Behind the curved front panel of an outdoor robot sit three ultrasonic sensors, and each needs a holder: 60 a year. The panel is 2 mm sheet with an outside radius of 250 mm about an upright axis. For each sensor it has a 48.6 mm hole, and 4.5 mm screw holes 8.7 degrees from it at the same height: one to either side of the middle sensor, but only one for each outer sensor, on the side away from the middle. The sensor has a 22 mm barrel, 13 mm long, with a 26 mm flange behind it. Its flange seats 38 mm behind the panel's outer face, and it needs an open, widening view forward. Above the sensor's axis 31 mm is free, and below it 54 mm. The next sensor is 28 degrees away. Rain, dust and steady shaking from the tracks.

The holder has to fit a curved panel, aim the sensor and open out in front of it. I print it in PA12 powder, which makes the curved seat and the cone in one piece with no tool, and paint it.

A 48 mm barrel fills the panel's hole with 0.3 mm all round and stands 2 mm proud, which hides the cut edge. Behind the panel, two ears follow its inner radius of 248 mm, so the screws pull them flat without bending the sheet. They are 11 mm thick, with 2.7 mm pilot holes right through for 3.5 mm tapping screws. All three holders are alike, so in the outer two one pilot hole stays empty and one screw does the work, with the barrel in the panel's hole to stop any turning. Holder and sensor weigh about 80 g, and shaking at 10 g pulls with 8 N on the sensor's axis. The ear pries on its end, 46 mm from that axis and 8 mm past the screw, so the screw sees 8 x 46 / 8 = 46 N; in PA12 it holds several hundred.

The sensor goes in from behind, into a 22.3 mm bore 14 mm deep, and is glued; its flange stops on the back face. From there the opening widens from 26 to 40 mm, about 15 degrees a side, to keep the walls out of the view. The ears taper to their ends and stay within 46 mm of the axis.

The model, in CadQuery:

```python
"""Sensor cup."""

import math
import cadquery as cq

NOSE_R = 250
SKIN = 2
PORT_D = 48
PORT_SCREW = 8.7
PORT_DEEP = 40
SIDES = (1, -1)
PILOT = 2.7  # for 3.5 tapping screws


def facing(y):
    """Workplane of (x, z) at y; it extrudes toward -y."""
    return cq.Workplane("XZ", origin=(0, y, 0))


def outward(degrees):
    """Level direction, so many degrees from straight ahead toward +x."""
    return cq.Vector(math.sin(math.radians(degrees)), -math.cos(math.radians(degrees)), 0)


face, back = NOSE_R + 2, NOSE_R + 2 - PORT_DEEP

# it looks along -y; the origin is on the panel's upright axis, level with the sensor
flange = (
    facing(-back)
    .polyline([(8, -22), (46, -7), (46, 7), (8, 22), (-8, 22), (-46, 7), (-46, -7), (-8, -22)])
    .close()
    .extrude(PORT_DEEP)
    .edges("|Y")
    .edges("<X or >X")
    .fillet(5)
)
bore = (
    cq.Workplane("XY")
    .polyline([
        (0, -face),
        ((PORT_D - 8) / 2, -face),
        (26 / 2, -back - 14),
        (22.3 / 2, -back - 14),
        (22.3 / 2, -back),
        (0, -back),
    ])
    .close()
    .revolve(360, (0, 0, 0), (0, 1, 0))
)
cup = (
    cq.Workplane("XY")
    .circle(NOSE_R - SKIN)
    .circle(NOSE_R - SKIN - 11)
    .extrude(30, both=True)
    .intersect(flange)
    .union(facing(-back).circle(PORT_D / 2).extrude(PORT_DEEP))
    .cut(bore)
)
for s in SIDES:
    way = outward(s * PORT_SCREW)
    screw = cq.Plane(origin=way * NOSE_R, xDir=(0, 0, 1), normal=way * -1)
    cup = cup.cut(cq.Workplane(screw).circle(PILOT / 2).extrude(16))

result = cup
```
